Design the spacer that goes between neighbouring magnets in a rod that pulls steel scrap out of plastic pellets. The magnets are stacked with like poles facing, and the spacer must lead their field out sideways, to the rod's surface.

- Magnets: five in each rod, 19 mm in diameter and 18 mm long, with a spacer in each of the four gaps.
- Tube round them: 19.8 mm bore. The stack is slid in from one end.
- Length between the tube's end plugs: 104.6 mm. Nominally 2.4 mm of it must remain for a spring, which presses the stack together with about 23 N and takes up the stack's scatter of 1.1 mm.
- Temperature up to 140 °C, shut in for life.
- Each dryer has three rods; 9,600 spacers are needed a year.

What matters here is the path of the magnetic field, so the material comes first: mild steel, which carries flux well. Austenitic stainless would carry hardly any.

Flux enters through both faces, 2 × 278 = 555 mm², and is driven out at the rim, π × 18.8 × 3.04 = 180 mm². The field is therefore strongest in a ring round each disc, and that is where scrap collects on the tube.

The thickness follows from the room. Five magnets take 90 mm and the spring 2.4 mm, which leaves 12.2 mm for four discs. Sheet of 3.04 mm uses nearly all of it.

The diameter of 18.8 mm is 0.2 mm less than the magnets'. A disc may then sit 0.1 mm off centre without standing out past them.

A plain round blank needs only laser cutting. Zinc plating keeps it from rusting before the rod is closed.

The part in FreeCAD (millimetres):

```python
"""Pole disc."""

import FreeCAD as App
import Part
from FreeCAD import Vector

G11 = 3.04
MAGNET_D = 19

d = MAGNET_D - 0.2
length = G11

result = Part.makeCylinder(d / 2, length, Vector(0, 0, 0), Vector(0, 0, 1))
Part.show(result)
```
